- This piece joins a robot's elbow drive to its forearm at a right angle. Wires pass inside.
- Datum: the crossing of the drive axis (z) and the forearm axis (x).
- The drive's output face lies at z = -62, the forearm's end face at x = 62.
- Each has eight M5 threads on a 62 mm circle, the first at 22.5°, and a Ø4 dowel on that circle, 4 mm proud, on the side toward the other face.
- The output has a Ø29.97 pilot, 6 mm long. The Ø107.9 drive nose around it turns. The forearm has a Ø108.94 spigot.
- A rubber band of 112 mm bore sits round each joint, from 68.5 mm out.
- A cover closes the outer corner at 45°, with M3 screws at ±49 mm along the slope and ±39 mm across. Its rim lies in the plane through the datum, on a gasket squeezed to 1 mm.
- Neighbouring shells are Ø116.
- Peak torque 204 N m. Water jets.
- 500 a year.

Both faces are screwed from inside, so the corner must open wide enough for a straight driver. I cut a mitred Ø116 bend at 45°, 1 mm inside the crossing of its axes. Within the walls that gives an opening about 150 mm long and 107 mm wide, facing both ports.

The hollow shape is cast in A356 in a permanent die, with a sand core because the round side walls widen behind the opening and the lugs would trap a steel one. Walls are 4.5 mm. The inner corner is filled, which carries the load across the side that is not cut.

Each port has an 8 mm wall with a Ø30 pilot bore and a Ø109 socket. That socket locates the forearm's spigot and leaves 0.55 mm round the turning nose. Spot faces 1 mm deep give the screw washers a flat seat on the cast inside. The neck under each band is 1.5 mm thick. Four lugs inside the rim take the cover's M3 threads. The outside is painted.

The part in build123d (millimetres):

```python
"""Elbow bend."""

from functools import cache
from math import cos, pi, radians, sin, tan
from typing import NamedTuple
from build123d import *

class Bolts(NamedTuple):
    """A circle of screws or pins: thread size, count, pitch circle and the angle of the first."""
    m: float
    count: int
    pcd: float
    start: float = 0
    uneven: tuple = ()  # all their angles, where they aren't evenly spaced

    @property
    def angles(self):
        return self.uneven or [self.start + 360 * k / self.count for k in range(self.count)]

    @property
    def spots(self):
        return [polar(self.pcd / 2, angle) for angle in self.angles]


class Ring(NamedTuple):
    """A bearing, seal, spacer or magnet ring."""
    bore: float
    d: float
    width: float


class Groove(NamedTuple):
    """An O-ring's groove in a face: mean diameter, width and cord. The cord is squeezed by a quarter."""
    d: float
    width: float
    cord: float

    @property
    def depth(self):
        return 0.75 * self.cord

    @property
    def ring(self):
        return self.d - self.cord, self.cord


class Cap(NamedTuple):
    """A cover on a housing's slanted opening, drawn and screwed on along its own z."""
    rim: float  # height at which the cut crosses the joint's axis
    lean: float  # of its z from the cut's normal, toward the joint's axis
    crown: tuple  # half length and half width of the top
    shift: float  # of the top, toward the port
    height: float
    edge: float  # radius round the top
    dome: float  # rise of the round lid; 0 where a plate lies in the top
    wall: float
    screws: list  # places in the cut: up the slope, across
    screw: tuple  # thread and length
    seat: float  # of the screw heads above the cut
    pocket_d: float


class Encoder(NamedTuple):
    """A nonius chip, the pole width and track spacing that it is made for, and the pole pairs of its ring's outer track; the inner track has one less."""
    chip: str
    pole: float
    spacing: float
    pairs: int

    @property
    def r(self):
        """Radius at which the chip lies over both tracks."""
        return round(self.pairs * self.pole / pi - self.spacing / 2, 1)


def polar(r, angle):
    return r * cos(radians(angle)), r * sin(radians(angle))


RATIO, EFFICIENCY = 100, 0.7
SLANT = 45  # of the cut through each housing
FIT = 0.03  # clearance of pilots, off the shaft
SPOT_FACE = 1  # cast on inside each port, and cut away under its washers
LEAD_IN = 0.4
GAP = 1  # between parts that turn past each other
BOARD_T = 1.6
LIP_ROOM = 2
GASKET_GAP = 1
TUBE_STOP = 1.5  # lip in an output flange that its cable tube is pressed against
READ_HEAD, READ_GAP = (5, 5, 0.9), 0.4
BOARD_SHIM = Ring(3, 6, 0.5)  # shim packs are made up to suit, from 0 to 1 in steps of 0.1
LUG_SPOT, LUG_SPOT_DEPTH = 0.5, 0.8  # spot faces on the sloping lugs: over the thread's diameter, and deep on its axis
CLEAR = {2: 2.2, 2.5: 2.9, 3: 3.4, 4: 4.3, 5: 5.5, 6: 6.4, 8: 9}
WASHER = {3: Ring(3.2, 7, 0.5), 5: Ring(5.3, 10, 1)}


class JointSize:
    """The two joint sizes, as size(large, small). A joint's origin is where its axis meets the axis of its side port;
    z points to the cap, the output looks down, and the port looks along x."""

    def __init__(s, name):
        def size(large, small):
            return large if name == "Large" else small

        s.name, s.size, s.axes = name, size, size((1, 2, 3), (4, 5, 6))
        # Housing, band and cap
        s.shell_d = size(116, 78)
        s.step = size(148.4, 110.7)  # between the origins of two coupled housings
        s.port_end = size(68.5, 49.5)  # from the origin to the band on the port
        s.throat = size(66, 46)  # where the filled inner corner begins
        s.band = size(Ring(112, 117, 7), Ring(76, 79, 5))
        s.cap = size(Cap(13, 22.5, (44, 44), 8, 49, 5, 2, 2.8, [(u, v) for u in (-54, 55.5) for v in (-26, 26)], (3, 10), 3.6, 8),
                     Cap(1, 22.5, (30, 30), 6, 41, 4, 2, 2.2, [(u, v) for u in (-41, 41) for v in (-19, 19)], (2.5, 8), 2.8, 6))
        # Inside of the housing and its port
        s.wall = size(4.5, 3.5)
        s.seat_x, s.port_wall = size(62, 44), size(7, 4.5)
        s.socket_d, s.pilot_d, s.pilot_len = size(109, 73), size(30, 18), size(6, 4.5)
        s.coupling, s.coupling_thread = size(Bolts(5, 8, 62, 22.5), Bolts(3, 8, 34, 22.5)), size(7.5, 5.8)
        s.washer, s.spot_d = WASHER[s.coupling.m], size(11, 8)
        s.dowel, s.dowel_len = Bolts(size(4, 3), 1, s.coupling.pcd), size(10, 6)
        s.dowel_in, s.dowel_out = s.dowel_len / 2 + 1, s.dowel_len / 2 - 1  # pressed in, standing out
        s.nose_d, s.ledge_bore, s.ledge_t = size(108, 72), size(90, 61), size(12.5, 9.5)
        s.mount_thread = size(9.1, 6.8)  # blind, so that no water passes the module screws
        s.lug_d, s.lug_len = size(9, 5.6), size(6, 5)
        s.cord = size(1.5, 1)  # of the O-rings on spigots, pilots and collars
        s.face_groove = size(Groove(70, 1.5, 1), Groove(40, 1.5, 1))  # in the output flange, outside its screws
        # Output flange, its bearing and seal
        s.cross, s.roller = size(Ring(60, 90, 13), Ring(30, 55, 10)), size(4.9, 3.8)
        s.cross_inner_d, s.cross_outer_d = size(68, 37), size(80, 47)  # shoulders
        s.nut, s.nut_pitch, s.nut_holes = size(Ring(60, 72, 4), Ring(30, 41, 3)), size(0.75, 0.5), size(Bolts(3, 4, 66), Bolts(2.5, 4, 35))
        s.nut_relief = Ring(s.nut.bore - 2 * s.nut_pitch, s.nut.d, 2 * s.nut_pitch)
        s.seal = size(Ring(75, 85, 5), Ring(45, 52, 4))
        s.disc_t, s.ring_t, s.ring_boss_d, s.ring_pilot = size(10, 7), size(4.5, 3), size(90, 58), size(3.2, 2.3)
        s.mount = size(Bolts(4, 8, 98, 22.5), Bolts(3, 8, 66, 22.5))
        s.ring_bolts, s.mount_dowel = Bolts(s.mount.m, 8, s.mount.pcd), Bolts(s.dowel.m, 1, s.mount.pcd, 56.25)
        s.service = Bolts(size(8, 6), 1, s.mount.pcd, 110)  # hole in a port, through which the module screws of the joint beyond it come out
        s.flange_t, s.neck_d, s.register = size(22, 14), size(89, 54), size(3, 2.5)
        s.collar_len = size(7, 5)  # of the gear case, sealed in the bore of the housing's ledge
        s.pilot_groove_z, s.collar_groove_z = size(1.35, 0.8), s.flange_t + s.collar_len / 2  # over the gear case's end face
        # Strain wave set
        s.gear, s.average, s.peak = size(25, 14), size(140, 14), size(204, 36)  # N m that it may carry
        s.spline = size(Ring(63.5, 85, 10), Ring(35.6, 50, 6))
        s.spline_bolts = size(Bolts(4, 16, 75, 11.25), Bolts(3, 8, 44, 22.5))
        s.cup_depth, s.boss = size(21.8, 18.5), size(Ring(20, 40, 5), Ring(11, 23, 3))
        s.cup_bolts, s.cup_thread = size(Bolts(6, 8, 30), Bolts(4, 6, 17)), size(12.5, 8)  # class 12.9: their grip holds 230 and 43 N m
        s.cup_dowels = size(Bolts(4, 4, 34, 22.5), Bolts(3, 2, 18.5, 30))  # should the screws' grip slip, these pass the peak torque, at 240 and 275 MPa
        s.cam_bolts, s.cam_recess = size(Bolts(3, 4, 29), Bolts(2, 4, 16.5)), 2
        s.cup_room_d = size(64.5, 36.4)
        s.gear_groove = size(Groove(68, 1.5, 1), Groove(38.6, 1, 0.6))  # on both faces of the circular spline
        # Motor, its shaft and case
        s.stator, s.winding, s.stator_rim = size(Ring(55, 76, 22), Ring(35, 50, 8)), size(4.5, 3.5), size(2, 1.6)
        s.rotor, s.torque, s.amps = size(Ring(44, 53.8, 26), Ring(26, 33.8, 12)), size(1.8, 0.25), size(11.8, 2.8)
        s.rated = min(round(s.torque * RATIO * EFFICIENCY), s.average)
        s.front = size(Ring(35, 44, 5), Ring(20, 27, 4))
        s.rear = size(Ring(30, 37, 4), Ring(17, 23, 4))
        s.wave, s.wave_t, s.waves = size(Ring(34.2, 36.8, 1.3), Ring(20.6, 22.8, 0.7)), size(0.4, 0.25), 4  # as narrow as the rear bearing's outer ring
        s.shaft_bore, s.shaft_flats = size(18, 10), size(28, 16)
        s.shaft_seal = size(Ring(17, 23, 3), Ring(9, 13, 3))  # runs on the cable tube, and keeps the gear's grease from the brake
        s.adapter_d, s.adapter_t = size(89, 60), size(6.6, 5)
        s.case_d, s.case_wall = size(86, 58), size(6, 5)
        s.case_bolts = size(Bolts(3, 4, 81, 45), Bolts(2, 4, 54, 45))
        s.notch_w, s.notch_h = size(6.5, 5), size(4.5, 1)  # for the heads of these
        s.window_w, s.window_h, s.window_x = size(14, 10), size(11, 8), size(34, 21)  # way out for the motor's leads
        s.lead_angles = size({"motor": -10, "brake": 110}, {"motor": -20, "brake": 26})
        # Brake, encoders, cable tube and boards
        s.brake, s.brake_torque, s.brake_watts = size(Ring(38, 74, 11), Ring(23, 42, 10)), size(2, 0.3), size(9, 4)
        s.brake_bolts, s.brake_seat = size(Bolts(3, 3, 67, 15), Bolts(2, 3, 37, 120)), size(7, 6)
        s.brake_leaf, s.brake_disc_d = 1.5, size(60, 32)
        s.hub_d, s.hub_len, s.hub_disc, s.hub_recess = size(36, 22), 7.1, 1.6, 0.4
        s.hub_screws, s.hub_screw_z = Bolts(2.5, 2, s.hub_d), 4  # on the shaft's flats
        s.tail = size(Ring(17, 23, 4), Ring(9, 14, 4.5))
        s.motor_ring, s.output_ring = size(Ring(41, 56, 1.6), Ring(29, 44, 1.6)), size(Ring(16, 35, 5), Ring(8.4, 24, 5))
        s.ring_shim = Ring(s.output_ring.bore, size(22, 12), BOARD_SHIM.width)
        s.encoders = size((Encoder("iC-MU", 1.28, 3.6, 64), Encoder("iC-MU150", 1.5, 3.6, 32)),
                          (Encoder("iC-MU200", 2, 4, 32), Encoder("iC-MU200", 2, 4, 16)))  # motor, output
        s.heads = [(0, -s.encoders[0].r), (0, s.encoders[1].r)]
        s.bush, s.bus_d = size(Ring(11, 14, 5), Ring(5.4, 7, 5)), size(3.8, 3.1)
        s.tube_d, s.tube_bore = s.tail.bore, s.bush.d
        s.tube_press = size(0.04, 0.03)  # upper limit of the tube's seat over the flange's H7 bore, about s6; this fit alone turns the output's encoder ring
        s.board_d, s.plug_way_at = size(72, 57), size((0, 0), (0, -2.5))  # in the encoder board, clear of the output's read head
        s.board_notches, s.board_notch_d = size([-39, 39], list(s.lead_angles.values())), size(6, 8)  # for the cap's bosses; for the leads
        s.posts = Bolts(size(3, 2.5), 4, size(64, 51), uneven=(60, 150, 210, 300))
        s.spacer = size(Ring(3.2, 6, 4.5), Ring(2.7, 5, 4.5))
        s.stack_at = size((-20, 3), (-15, 3))  # connector between the two boards
        s.plugs = size({"port": (18, 10), "tube": (2.5, 14), "motor": (16.5, -5), "brake": (-12, 27.5)},
                       {"port": (15, 2.5), "tube": (2, 15), "motor": (14.4, -9.4), "brake": (16.5, 12.5)})
        s.plug_ways = {"port": 0, "tube": 180, "motor": 0, "brake": size(90, 0)}  # in which their mouths look
        # Heights on the joint's axis
        s.out_end = s.step - s.port_end - s.band.width
        s.face_z = s.seat_x - s.step
        s.pilot_z = s.face_z - s.pilot_len
        s.cross_z = s.face_z + s.disc_t + GAP
        s.gear_case_z = s.cross_z - s.ring_pilot
        s.ledge_z = s.gear_case_z + s.flange_t
        s.nut_z = s.cross_z + s.cross.width
        s.cup_z = s.nut_z + s.nut.width
        s.spigot_z = s.cup_z + s.boss.width - 0.5
        s.spline_z = s.cup_z + s.cup_depth
        s.adapter_z = s.spline_z + s.spline.width
        s.shaft_z = s.adapter_z - s.cam_recess
        s.case_z = s.adapter_z + s.adapter_t
        s.spline_head_z = s.case_z - s.spline_bolts.m - 0.1
        s.stator_z = s.case_z + GAP + s.winding
        s.rotor_z = s.stator_z + (s.stator.width - s.rotor.width) / 2
        s.wall_z = s.stator_z + s.stator.width + s.winding + GAP
        s.rear_z = s.wall_z - 0.5
        s.brake_z = s.wall_z + s.case_wall
        s.hub_z = s.brake_z + s.brake.width - 2.5
        s.rings_z = s.hub_z + s.hub_len
        s.shaft_end_z = s.rings_z - s.hub_recess - 1
        s.tube_z, s.tube_end_z = s.pilot_z + TUBE_STOP, s.rings_z + s.motor_ring.width
        s.shoulder_z = s.tube_end_z - s.output_ring.width - s.ring_shim.width
        s.tail_z = s.shoulder_z - GAP - s.tail.width
        s.encoder_z = s.tube_end_z + READ_GAP + READ_HEAD[2]
        s.driver_z = s.encoder_z + BOARD_T + s.spacer.width
        s.post_z = s.brake_z + size(s.brake.width, 0) + BOARD_SHIM.width  # the large brake carries the boards on its back
        s.standoff = (s.posts.m, round(s.encoder_z - s.post_z), size(4, 5))
        s.socket_depth = s.port_end + s.band.width - s.seat_x  # from a port's seat to the far edge of its band
        s.mouth, s.cast_wall = s.socket_depth - LIP_ROOM, s.port_wall + SPOT_FACE


LARGE = JointSize("Large")
ELBOW_COVER = Cap(0, 0, (61, 44), 0, 19.5, 2, 0, 2.8, [(u, v) for u in (-49, 49) for v in (-39, 39)], (3, 10), 3.5, 7)
UP, DOWN = (Align.CENTER, Align.CENTER, Align.MIN), (Align.CENTER, Align.CENTER, Align.MAX)
FLIP = Rot(180, 0, 0)


def port(s):
    """Seat of a housing's side port, z outward."""
    return Pos(s.seat_x, 0, 0) * Rot(0, 90, 0)


def cut_frame(cap):
    """Middle of the slanted cut under a cap, x up the slope."""
    return Pos(-cap.rim / 2, 0, cap.rim / 2) * Rot(0, -SLANT, 0)


def cap_frame(cap):
    return cut_frame(cap) * Rot(0, cap.lean, 0)


def cap_screw_frames(cap):
    """Where the screws cross the cut, in the cap's frame."""
    return [Rot(0, -cap.lean, 0) * Pos(u, v, 0) * Rot(0, cap.lean, 0) for u, v in cap.screws]


def lug_mouths(cap):
    """Where the cap's screws enter the housing's face, in the housing's frame."""
    return [cap_frame(cap) * place * top(-GASKET_GAP / cos(radians(cap.lean))) for place in cap_screw_frames(cap)]


ELBOW_PORT = Pos(0, 0, -LARGE.seat_x) * FLIP


def half_section(*corners, edge=chamfer):
    """Half section about z through corners (diameter, height); a third number breaks that corner."""
    with BuildSketch(Plane.XZ) as half:
        with BuildLine():
            Polyline(*[(d / 2, z) for d, z, *_ in corners], close=True)
        make_face()
        for d, z, *broken in corners:
            if broken:
                edge(half.vertices().sort_by_distance((d / 2, z, 0))[0], broken[0])
    return half.sketch


def drill(bolts, face, depth, d=None):
    """Holes down from a face: clearance holes, unless a diameter is given."""
    with Locations(face), Locations(*bolts.spots):
        Cylinder((d or CLEAR[bolts.m]) / 2, depth, align=DOWN, mode=Mode.SUBTRACT)


def top(z):
    return Pos(0, 0, z)


def add_port(s, seat):
    """Neck for the band, socket for a joint's nose or an arm's spigot, pilot bore, spot-faced screw holes and dowel hole."""
    shoulder, axis = s.port_end - s.seat_x, Axis(seat.position, seat.z_axis.direction)
    revolve(seat * half_section((0, shoulder), (s.band.bore, shoulder), (s.band.bore, s.mouth), (0, s.mouth)), axis)
    revolve(seat * half_section((0, -s.cast_wall), (s.pilot_d, -s.cast_wall), (s.pilot_d, -LEAD_IN), (s.pilot_d + 2 * LEAD_IN, 0), (s.socket_d, 0),
                                (s.socket_d, s.mouth - LEAD_IN), (s.socket_d + 2 * LEAD_IN, s.mouth), (0, s.mouth)), axis, mode=Mode.SUBTRACT)
    drill(s.coupling, seat, s.port_wall)
    drill(s.coupling, seat * top(-s.port_wall), SPOT_FACE, s.spot_d)
    drill(s.dowel, seat, s.dowel_out + 0.5, s.dowel.m + FIT)


@cache
def bend_body(r, throat, down, out):
    """A mitred right-angle bend of radius r with a filled throat; its legs end at z = -down and x = out."""
    mitre = Plane((0, 0, 0), z_dir=(1, 0, 1))
    with BuildPart() as body:
        with BuildSketch(Plane.XZ):
            Polygon((0, 0), (0, -throat), (throat, 0), align=None)
        extrude(amount=r, both=True)
        for start, way, end, keep in ((Plane((0, 0, -throat), (-1, 0, 0), (0, 0, 1)), (0, 0, 1), mitre, Keep.BOTTOM),  # back
                                      (Plane((throat, 0, 0), (0, 0, 1), (-1, 0, 0)), (-1, 0, 0), mitre, Keep.TOP),  # top
                                      (Plane((0, 0, -throat), (1, 0, 0), (0, 0, 1)), (1, 0, 1), Plane.YZ.offset(throat), Keep.BOTTOM)):  # throat
            with BuildPart():
                with BuildSketch(start):
                    Circle(r)
                    split(bisect_by=Plane.YZ)
                extrude(amount=2 * throat + r, dir=way)
                split(bisect_by=end, keep=keep)
        for leg, length in ((Plane.YX, down), (Plane.YZ, out)):
            if length > throat:
                with BuildSketch(leg.offset(throat)):
                    Circle(r)
                extrude(amount=length - throat)
            else:
                split(bisect_by=leg.offset(length), keep=Keep.BOTTOM)
    return body.part


def bend_room(s, cap, floor):
    """The cast hollow of a housing, less the lugs for the cap's screws"""
    with BuildPart() as room:
        add(bend_body(s.shell_d / 2 - s.wall, s.throat - s.wall * tan(radians(SLANT / 2)), floor, s.seat_x - s.cast_wall))
        fillet(room.faces().sort_by(Axis.X)[-1].edges() + room.faces().filter_by(Plane.XY).edges(), 2)
        with Locations(*[cap_frame(cap) * place * top(-s.lug_len - GASKET_GAP) for place in cap_screw_frames(cap)]):
            Cylinder(s.lug_d / 2, s.lug_len + 6, align=UP, mode=Mode.SUBTRACT)
    return room.part


def open_for_cap(s, cap):
    split(bisect_by=Plane(cut_frame(cap) * top(-GASKET_GAP)), keep=Keep.BOTTOM)
    with Locations(*[cap_frame(cap) * place * top(2) for place in cap_screw_frames(cap)]):
        Cylinder(cap.screw[0] / 2, s.lug_len + 4, align=DOWN, mode=Mode.SUBTRACT)
    if cap.lean:
        with Locations(*[mouth * top(-LUG_SPOT_DEPTH) for mouth in lug_mouths(cap)]):
            Cylinder((cap.screw[0] + LUG_SPOT) / 2, 2 * LUG_SPOT_DEPTH, align=UP, mode=Mode.SUBTRACT)


s = LARGE

with BuildPart() as bend:
    add(bend_body(s.shell_d / 2, s.throat, s.port_end, s.port_end))
    add(bend_room(s, ELBOW_COVER, s.seat_x - s.cast_wall), mode=Mode.SUBTRACT)
    open_for_cap(s, ELBOW_COVER)
    add_port(s, port(s))
    add_port(s, ELBOW_PORT)

result = bend.part
```
